- Holds a steel washer on the post of a plastic swivel, so that a torch can turn on its clip but not lift off.
- Datum: z = 0 on the floor of a round recess in the clip's inner face, 6.2 mm across and 0.9 mm deep. Nothing may stand out of the recess.
- From there a 3.6 mm hole runs up through the PC-ABS clip and post, to the post's top at z 2.1 mm.
- The washer lies on the post: 12 mm across, 1 mm thick, with a 2.6 mm hole countersunk at 90 degrees to 3.8 mm on top.
- The torch slides across the washer, so its top must stay flush.
- Pull: 116 N when the torch's nose is caught.
- The plastic must not be crushed or creep loose.
- Rain and sweat; 50,000 a year.

A plain rivet would squeeze the PC-ABS as it is set, and the joint would loosen as the plastic creeps. This one has a shoulder, 3.5 mm in diameter and 2.1 mm long, that stops the washer level with the post's top. The setting force then runs through steel.

Above the shoulder a 2.5 mm tenon passes through the washer and is spun over into its countersink. Before that it stands about 0.4 mm above the washer, just the metal that fills the countersink, so it ends flush. The 116 N pull puts 116/4.9 = 24 MPa into the tenon, which is little for steel.

The head is 6 mm across and 0.9 mm thick, and fills its recess without standing out. At this volume it is cold headed in two blows from C10C, a steel soft enough to be spun over afterwards, and zinc plated against sweat.

The part in FreeCAD (millimetres):

```python
"""Swivel rivet."""

import FreeCAD as App
import Part
from FreeCAD import Vector

FINE_R = 0.4
DISC_T = 2.7
POST_H = 1.6
WASHER_T = 1
SINK_D = 3.8
RIVET_D, RIVET_HEAD, RIVET_HEAD_H, TENON_D = 3.5, 6, 0.9, 2.5  # a shoulder rivet holds the washer
PIVOT_Z = -7.3
JAW_IN = 3.2
BED_Z = -DISC_T - PIVOT_Z
RIVET_L = POST_H + BED_Z - JAW_IN - RIVET_HEAD_H
staked = True

sink = (SINK_D - TENON_D) / 2
spare = sink * (SINK_D ** 2 + SINK_D * TENON_D - 2 * TENON_D ** 2) / (3 * TENON_D ** 2)  # the length that fills the countersink
head = Part.makeCylinder(RIVET_HEAD / 2, RIVET_HEAD_H, Vector(0, 0, -RIVET_HEAD_H))
bottom_edge = min(head.Edges, key=lambda e: e.CenterOfMass.z)
head = head.makeFillet(FINE_R, [bottom_edge])
shoulder = Part.makeCylinder(RIVET_D / 2, RIVET_L)
tenon = Part.makeCylinder(TENON_D / 2, WASHER_T + spare * (not staked), Vector(0, 0, RIVET_L))
rivet = head.multiFuse([shoulder, tenon])
if staked:
    top = RIVET_L + WASHER_T
    stake = Part.makeCone(TENON_D / 2, SINK_D / 2, sink, Vector(0, 0, top - sink))
    rivet = rivet.fuse(stake)

result = rivet.removeSplitter()
Part.show(result)
```
